Where the moving stem of a vacuum interrupter leaves the chamber, a thin steel bellows seals it; this part joins the bellows' inner end to the stem, gas-tight, and keeps the arc's metal vapour off the folds. The stem is 24.94 mm thick below a 30 mm collar, against whose underside the part seats, and the bellows is 46 mm outside and 34 mm inside, 60 mm long with the contacts closed and 48 mm with them open. A fixed ring of 71 mm bore begins 39.5 mm below the collar and comes 12 mm nearer as the contacts open; the part goes through a vacuum furnace at brazing heat, must last 10,000 operations, and is needed 1,800 times a year.

Seal and screen can be one piece: a cup turned over the end of the bellows. Its floor is brazed to stem, collar and bellows, and its skirt hangs down outside the folds.

Stainless 304 stands the furnace without giving off vapour, as the zinc in brass would. The cup is spun from 1.5 mm sheet in two stages, with an anneal between them, and cleaned for the furnace.

The bore is 25 mm, which leaves 0.06 mm on the stem's diameter for the braze to creep into. The skirt is 52.5 mm inside, so 3.25 mm remain round the bellows and the folds can't rub on it.

The skirt reaches 24 mm below the floor. That covers half of the bellows when the contacts are open and the arc burns, and its edge then still stands 2 mm above the fixed ring. At 55.5 mm outside, it also keeps well inside that ring's bore.

CAD program (FreeCAD, mm):

```python
"""Bellows shield. z = 0 is the underside of its floor, where the bellows ends; the stem's collar sits on the floor's top, at z = 1.5."""

from math import sqrt

import FreeCAD as App
import Part
from FreeCAD import Vector

END_CAP_T = 1.5
STEM_D = 25
BELLOWS_SHIELD_LINE = [(STEM_D / 2, END_CAP_T / 2), (27, END_CAP_T / 2), (27, -24)]


def bent(middle, t, r):
    """The section of bent sheet."""
    (x_start, z_top), (x_side, _), (_, z_end) = middle
    x_in, x_out = x_side - t / 2, x_side + t / 2
    z_in, z_out = z_top - t / 2, z_top + t / 2
    centre = Vector(x_in - r, 0, z_in - r)
    diagonal = Vector(1, 0, 1) / sqrt(2)

    p1 = Vector(x_start, 0, z_out)
    p2 = Vector(centre.x, 0, z_out)
    p3 = Vector(x_out, 0, centre.z)
    p4 = Vector(x_out, 0, z_end)
    p5 = Vector(x_in, 0, z_end)
    p6 = Vector(x_in, 0, centre.z)
    p7 = Vector(centre.x, 0, z_in)
    p8 = Vector(x_start, 0, z_in)

    edges = [
        Part.LineSegment(p1, p2).toShape(),
        Part.Arc(p2, centre + diagonal * (r + t), p3).toShape(),
        Part.LineSegment(p3, p4).toShape(),
        Part.LineSegment(p4, p5).toShape(),
        Part.LineSegment(p5, p6).toShape(),
        Part.Arc(p6, centre + diagonal * r, p7).toShape(),
        Part.LineSegment(p7, p8).toShape(),
        Part.LineSegment(p8, p1).toShape(),
    ]
    return Part.Face(Part.Wire(edges))


middle = BELLOWS_SHIELD_LINE
t = END_CAP_T

shell = bent(middle, t, 2 * t).revolve(Vector(0, 0, 0), Vector(0, 0, 1), 360)

result = shell
Part.show(result)
```
